One hand must release and pull open a lantern's door by this part, which slides upright in a guide on the door's edge and bolts behind a catch on the body. The guide is 18 mm high with a slot 1.9 mm wide and 7.7 mm from front to back; taking its lower edge as datum, the catch's lip spans 5 to 12 mm below, with a flare that reaches up to 1 mm below, and its inner face is 1.8 mm in front of the slot's rear end. Lifting must take less than 10 N, the part must stay up or down by itself and never come out in use, and the shut door may be tugged with 10 N. It is used outdoors, and 400 are needed a year.

One piece of wire can be bolt, grip and spring. I bend it from 1.5 mm hard-drawn spring steel, which leaves 0.3 mm of play behind the lip. A 10 N tug on the bolt's tip, 12 mm below the guide, gives 120 Nmm / 0.33 mm3 = 360 N/mm2; mild steel would bend. Bare, this wire would rust outdoors, so it is blackened and lacquered like the lantern, and oiled where the guide rubs it.

The wire is doubled, with its legs 6 mm apart, so it fills the slot from front to back and cannot swivel. The rear leg is the bolt, 29 mm long, and reaches the bottom of the lip. The top is bent sideways into a loop that stands about 12 mm out from the bolt, for finger and thumb.

The front leg is bowed and presses on the guide. That friction holds the latch up or down; I estimate 3 N to move it, to be tested. The slot has room for a bow of only 2°, and a leg bent to that shape would hardly press. So I bow it by 26° over its 32 mm, and the guide pushes it back. The program draws the latch free, before it is fitted.

The bolt is free after 11 mm. At 15 mm a barb on the front leg meets the guide and ends the lift. Pinching the legs together passes the barb through for fitting.

The part in FreeCAD (millimetres):

```python
"""Latch. The origin is where the bolt starts to bend into the grip."""

import FreeCAD as App
import Part
from FreeCAD import Vector
from math import cos, radians, sin, sqrt

WIRE, WIRE_R, WIRE_CHAMFER = 1.5, 3, 0.4
GRIP, LATCH_LEG, LIFT = 5, 29, 15  # the bolt's length and lift
GUIDE = 18
GUIDE_R = WIRE / 2 + 0.2
LATCH_SEAT = sqrt((WIRE_R - WIRE / 2) ** 2 - (WIRE_R - GUIDE_R) ** 2)  # the bends sink so far into the guide
BOW = 26  # degrees of the spring leg when free; the guide has room for 2, so the leg presses on it
BOW_R = round((GUIDE - LATCH_SEAT + LIFT) / radians(BOW))
BARB, BARB_L = 60, 2  # ends the lift; the legs are pinched together to pass it through the guide


def end_point(edge):
    return edge.valueAt(edge.LastParameter)


def line(start, step):
    return Part.LineSegment(start, start + Vector(*step)).toShape()


def bend(edge, step):
    """An arc that goes on tangentially from the end of an edge."""
    start = end_point(edge)
    tangent = edge.tangentAt(edge.LastParameter)
    chord = Vector(*step)
    direction = chord * (1 / chord.Length)
    middle = start + (tangent + direction) * (chord.Length / (2 * (1 + tangent.dot(direction))))
    return Part.Arc(start, middle, start + chord).toShape()


bolt = line(Vector(0, 0, -LATCH_LEG), (0, 0, LATCH_LEG))
knee = bend(bolt, (-WIRE_R, 0, WIRE_R))
grip = line(end_point(knee), (-GRIP, 0, 0))
loop = bend(grip, (0, -2 * WIRE_R, 0))
back = line(end_point(loop), (GRIP, 0, 0))
back_knee = bend(back, (WIRE_R, 0, -WIRE_R))

a, b = radians(BOW), radians(BOW + BARB)  # the leg's slope after the bow and after the barb
bow = bend(back_knee, (0, -BOW_R * (1 - cos(a)), -BOW_R * sin(a)))
barb = bend(bow, (0, -WIRE_R * (cos(a) - cos(b)), -WIRE_R * (sin(b) - sin(a))))
tip = line(end_point(barb), (0, -BARB_L * sin(b), -BARB_L * cos(b)))

path = Part.Wire([bolt, knee, grip, loop, back, back_knee, bow, barb, tip])

profile = Part.Wire([Part.makeCircle(WIRE / 2, Vector(0, 0, -LATCH_LEG))])
latch = path.makePipeShell([profile], True, False)
end_edges = [e for f in latch.Faces if isinstance(f.Surface, Part.Plane) for e in f.Edges]
latch = latch.makeChamfer(WIRE_CHAMFER, end_edges)

result = latch
Part.show(result)
```
